- A plate that turns freely under a mower's spinning blades, slides over the grass and keeps the cutter off the ground.
- Datum: the blade shaft's axis, and the plane of the blades' undersides; minus is down (mm).
- It fastens to a bearing hub whose flat underside is at −9, with an outside of 52, an opening of 23, and three evenly spaced points for 3.5 mm screws at radius 21.
- In the middle, a shaft screw with a 12 mm washer must stay reachable.
- Three blade screws circle at radius 88. Their heads are 10 across and end at −2.6. The owner removes them from below with the plate in place.
- Blade tips reach radius 110, and must cut beyond the plate's edge.
- Load: up to 70 N if the mower grounds on a root.
- Wet grass, sand, bare hands at blade changes.
- One per mower, 20,000 a year.

The disc rubs on wet grass all its life, so it mustn't rust, and it should be light. A pressed blank of 5052 aluminium, 2 mm thick, does both at little cost.

It is 200 mm across, which leaves 10 mm of each blade's path outside it. The middle is flat to lie on the hub. From about radius 55 it rises by 1 in 10, so the rim climbs over tufts instead of digging in, and the dish stiffens the thin sheet. Its upper face is then at −5.7 under the blade screws, about 2.7 mm clear of their heads at the nearest, and at −4.5 at the rim.

That gap must hold under load too, and sets the sheet's thickness. By a rough plate estimate, a root that pushes with 70 N at one point of the rim bends a 1.2 mm sheet up by 3 to 4 mm under the blade screws, so their heads strike it. A 2 mm sheet is (2 / 1.2)³ = 4.6 times as stiff in bending, and rises by some 4 / 4.6 = 0.9 mm. Even twice that leaves the heads clear.

One 13 mm hole at radius 88 serves all three blade screws: the owner turns the disc until it lies under each in turn. An 18 mm centre hole clears the shaft's washer. The outer edges are broken by 0.3 mm, since hands touch them.

The part in FreeCAD (millimetres):

```python
"""Gliding disc."""

import math
import FreeCAD as App
import Part
from FreeCAD import Vector

CLEAR_M = 3.9


def polar(radius, angle):
    return radius * math.cos(math.radians(angle)), radius * math.sin(math.radians(angle))


def ring_of(radius, count, start=0):
    return [polar(radius, start + 360 * k / count) for k in range(count)]


BLADE_PIVOT = 88
GLIDER_R, GLIDER_T, GLIDER_Z, GLIDER_SCREWS = 100, 2, -9, ring_of(21, 3)  # thick enough to stay clear of the blade screws when a root pushes the rim up
EDGE_BREAK = 0.3  # brushed onto the trimmed rim, which a hand meets when it changes the blades


def rod(at, z0, z1, d):
    return Part.makeCylinder(d / 2, abs(z1 - z0), Vector(*at, min(z0, z1)))


def glider_face(drop, reach=GLIDER_R):
    """The dish's upper face, or the one that much below it."""
    slope = 0.1
    knee = 55 + drop * slope / 2
    z, r = GLIDER_Z - drop, 40 + drop
    turn = math.atan(slope)
    bend = knee - r * math.tan(turn / 2)  # where the flat middle ends
    start = Vector(0, 0, z)
    a, middle, b = [Vector(bend + r * math.sin(t), 0, z + r * (1 - math.cos(t))) for t in (0, turn / 2, turn)]
    end = Vector(reach, 0, z + slope * (reach - knee))
    edges = [
        Part.LineSegment(start, a).toShape(),
        Part.Arc(a, middle, b).toShape(),
        Part.LineSegment(b, end).toShape(),
    ]
    return start, edges, end


def glider_holes():
    """The last reaches each blade screw in turn."""
    return [((0, 0), 18), *((at, CLEAR_M) for at in GLIDER_SCREWS), (polar(BLADE_PIVOT, 60), 13)]


low_start, low_edges, low_end = glider_face(GLIDER_T)
top_start, top_edges, top_end = glider_face(0)
rim = Part.LineSegment(low_end, top_end).toShape()
axis = Part.LineSegment(top_start, low_start).toShape()
profile = Part.Face(Part.Wire(low_edges + [rim] + top_edges[::-1] + [axis]))

disc = profile.revolve(Vector(0, 0, 0), Vector(0, 0, 1), 360)
rim_edges = [e for e in disc.Edges if isinstance(e.Curve, Part.Circle) and abs(e.Curve.Radius - GLIDER_R) < 1e-4]
disc = disc.makeChamfer(EDGE_BREAK, rim_edges)
disc = disc.cut([rod(at, -20, 0, d) for at, d in glider_holes()])

result = disc
Part.show(result)
```
